Upper deck of a serving robot's base: it carries the mast of the figure and the electronics. Datum is the robot's centre, front is −y.

From below: four 16 mm pillars with M8 threads at (±178, ±92).
On top:
- mast foot, 130 mm square, four M8 through-bolts at x = ±50, y = −32 and 68
- main board on M3 standoffs at (±65, −180), (±65, −90) and (0, −125)
- voice board on M3 standoffs, 44 × 30 mm apart about (−130, −20)
- radio, M4 at (102, −20) and (158, −20)
- drip cover, M4, 186 × 76 mm apart about (0, −135)
- terminal rail, M4 at (±90, 150)

Looms pass at (0, −66) and (97, 108) in grommets for 26 mm holes. The outer shell, with the rails along its seams, leaves a radius of 223 mm, and leads run down inside it beyond y = ±200.

The mast brings a moment of 83 N·m. Dry, indoors. 200 a year.

Everything here is a flat pattern of holes, so it is a laser-cut plate. The moment spreads over bolts 100 mm apart: 83/0.1 = 830 N, or 415 N for each of two M8, which is little.

I take 6 mm aluminium. It is light this high in the base, and it is thick enough to tap: an M4 gets one and a half diameters of thread and an M3 two. So boards, cover, radio and rail need no nuts underneath, where they would be hard to reach. Only pillars and mast foot have clearance holes, 9 mm.

The outline is a 440 mm circle cut straight at y = −195 and 195. The round sides keep clear of the shell, and the flats leave the gap for the leads in front and behind. The corners are rounded to 16 mm.

The part in FreeCAD (millimetres):

```python
"""Top plate."""

import math

import FreeCAD as App
import Part
from FreeCAD import Vector

SIDES = (1, -1)  # left, right
CLEAR = {3: 3.4, 4: 4.5, 5: 5.5, 6: 6.6, 8: 9}  # clearance holes
THICK_PLATE = 6
DECK_R = 220
DECK_FRONT = -195
TOP_BACK = 195
PILLAR_PITCH = (356, 184)
DIN_Y = 150
DIN_PITCH = 180
LOOM_Y = -66
LOOM_HOLE = 26
POWER_LOOM = (97, 108)
MAIN_PITCH = (130, 90)
MAIN_Y = -135
VOICE_PITCH = (44, 30)
VOICE_AT = (-130, -20)
RADIO_PITCH = 56
RADIO_AT = (130, -20)
DRIP_PITCH = (186, 76)
MAST_Y = 18
FOOT_PITCH = 100


def corners(pitch, middle=(0, 0)):
    return [(middle[0] + i * pitch[0] / 2, middle[1] + j * pitch[1] / 2) for j in (-1, 1) for i in SIDES]


PILLARS = corners(PILLAR_PITCH)
DIN_SCREWS = [(s * DIN_PITCH / 2, DIN_Y) for s in SIDES]
MAIN_HOLES = [*corners(MAIN_PITCH), (0, 10)]
TOP_POSTS = [*((x, y + MAIN_Y) for x, y in MAIN_HOLES), *corners(VOICE_PITCH, VOICE_AT)]
RADIO_SCREWS = [(RADIO_AT[0] + s * RADIO_PITCH / 2, RADIO_AT[1]) for s in SIDES]
DRIP_SCREWS, FOOT_BOLTS = corners(DRIP_PITCH, (0, MAIN_Y)), corners((FOOT_PITCH, FOOT_PITCH), (0, MAST_Y))


def holes_at(points, d):
    return [Part.makeCylinder(d / 2, THICK_PLATE + 2, Vector(x, y, -1)) for x, y in points]


def deck_outline(back):
    r = 16  # corner radius
    edges = []
    rim = []  # where the corners meet the round sides
    for y in (DECK_FRONT, back):
        up = math.copysign(1, y)
        cy = y - up * r
        cx = math.sqrt((DECK_R - r) ** 2 - cy**2)
        middle = (math.atan2(cy, cx) + up * math.pi / 2) / 2
        mx, my = cx + r * math.cos(middle), cy + r * math.sin(middle)
        rx, ry = cx * DECK_R / (DECK_R - r), cy * DECK_R / (DECK_R - r)
        rim.append((rx, ry))
        edges.append(Part.LineSegment(Vector(up * -cx, y, 0) if up < 0 else Vector(cx, y, 0),
                                      Vector(-cx, y, 0)).toShape()
                     if up > 0 else Part.LineSegment(Vector(-cx, y, 0), Vector(cx, y, 0)).toShape())
        for s in SIDES:
            edges.append(Part.Arc(Vector(s * cx, y, 0), Vector(s * mx, my, 0), Vector(s * rx, ry, 0)).toShape())
    (x1, y1), (x2, y2) = rim
    for s in SIDES:
        edges.append(Part.Arc(Vector(s * x1, y1, 0), Vector(s * DECK_R, 0, 0), Vector(s * x2, y2, 0)).toShape())
    return Part.Face(Part.Wire(Part.sortEdges(edges)[0]))


plate = deck_outline(TOP_BACK).extrude(Vector(0, 0, THICK_PLATE))
holes = [
    *holes_at(PILLARS, CLEAR[8]),
    *holes_at(FOOT_BOLTS, CLEAR[8]),
    *holes_at([*DRIP_SCREWS, *RADIO_SCREWS, *DIN_SCREWS], 4),  # M4
    *holes_at(TOP_POSTS, 3),  # M3
    *holes_at([(0, LOOM_Y), POWER_LOOM], LOOM_HOLE),
]

result = plate.cut(holes)
Part.show(result)
```
